Soil falls through a crawler track onto its frame and packs between the two frame rails. This part roofs the rear stretch of that gap.

- The rails run fore and aft, 60 mm wide, with level tops. Their inner faces are 100 mm apart and their outer faces 220 mm.
- Measured forward from the rails' rear ends, the sprocket's teeth turn 11 mm behind zero, and a roller block stands at 650 mm.
- The returning chain hangs about 120 mm above the rail tops.
- The plate that carries the sprocket's drive is already welded against the inboard rail's inboard face. It rises 110 mm above the rail tops at zero, and slopes down to their level at 165 mm.
- The vehicle's hull is on the inboard side. Outboard is open, so soil must leave that way.
- Wet soil and stones all day; no access for cleaning in the field.
- Two per vehicle, 80 a year.

Soil should roll off on the open side, so the roof has one slope instead of a ridge. An upright leg stands on the inboard rail, and from its top the plate falls outboard at 22° to the other rail.

It is 72 mm high, which leaves nearly 50 mm under the hanging chain. Both feet land on the rail tops and close the gap. The outboard foot can be welded along its whole length. The inboard leg stands 17 mm from the drive's plate, too close for a welding torch, so its seam runs only along the front 475 mm; behind that the leg just stands on the rail. Soil that falls into this slot can't leave outboard, and will pack there. Nothing moves in the slot, but the soil would keep the unwelded joint wet, so the joint must get a bead of sealant before the frame is painted. At 625 mm long it stops 10 mm short of the roller block and stays ahead of the sprocket.

One bend in 5 mm S355, with a 10 mm inside radius, makes the whole section. The piece is laser-cut, bent, welded on and painted with the frame. The same piece turned end for end fits the other track.

The part in build123d (millimetres):

```python
"""Rear frame roof, as it lies on the left track.

x runs forward from the roof's own middle, y outboard from midway between the rails, z up from their tops.
ROOF_X counts from the vehicle's origin, 885 mm ahead of the rails' rear ends.
"""

from math import atan2, cos, degrees, radians, sin, tan
from build123d import *

def step(point, length, angle):
    """The point that lies length away, at angle above the first axis."""
    return point[0] + length * cos(radians(angle)), point[1] + length * sin(radians(angle))


def heading(a, b):
    return degrees(atan2(b[1] - a[1], b[0] - a[0]))


ROOF_X = {"rear": (-870, -245), "front": (-55, 700)}


def flat(corners):
    """The face inside an outline, its corners rounded as they say."""
    spots = [Vector(c[0], c[1]) for c in corners]
    edges, ends = [], []
    for k, corner in enumerate(corners):
        here, r = spots[k], corner[2] if len(corner) > 2 else 0
        back, on = ((spots[(k + i) % len(spots)] - here).normalized() for i in (-1, 1))
        half = radians(back.get_angle(on)) / 2
        ends.append((here + back * (r / tan(half)), here + on * (r / tan(half))))
        if r:
            crown = here + (back + on).normalized() * (r / sin(half) - r)
            edges.append(Edge.make_three_point_arc(ends[k][0], crown, ends[k][1]))
    edges += [Edge.make_line(a[1], b[0]) for a, b in zip(ends, ends[1:] + ends[:1]) if (a[1] - b[0]).length > 1e-6]
    face = Face(Wire.combine(edges, 1e-5)[0])
    return face if face.normal_at().Z > 0 else -face


def inset(corners, by, closed=True):
    """The outline, or the open line, moved to its left."""
    shifted, count = [], len(corners)
    for k, corner in enumerate(corners):
        before, after = heading(corners[k - 1], corner), heading(corner, corners[(k + 1) % count])
        if not closed:
            before, after = after if k == 0 else before, before if k == count - 1 else after
        turn = (after - before + 180) % 360 - 180
        r = max(corner[2] - (by if turn > 0 else -by), 0) if len(corner) > 2 and corner[2] else 0
        shifted.append((*step(corner, by / cos(radians(turn / 2)), before + turn / 2 + 90), r))
    return shifted


class Strip(BaseSketchObject):
    """The section of a bent plate whose metal lies to the left of a line."""

    def __init__(self, line, t):
        super().__init__(flat([*line, *inset(line, t, closed=False)[::-1]]))


def frame_roof(start, end):
    with BuildPart() as part:
        with BuildSketch(Plane.YZ):
            Strip([(-88, 0), (-88, 72, 10), (90, 0)], 5)
        extrude(amount=(end - start) / 2, both=True)
    return part.part


result = frame_roof(*ROOF_X['rear'])
```
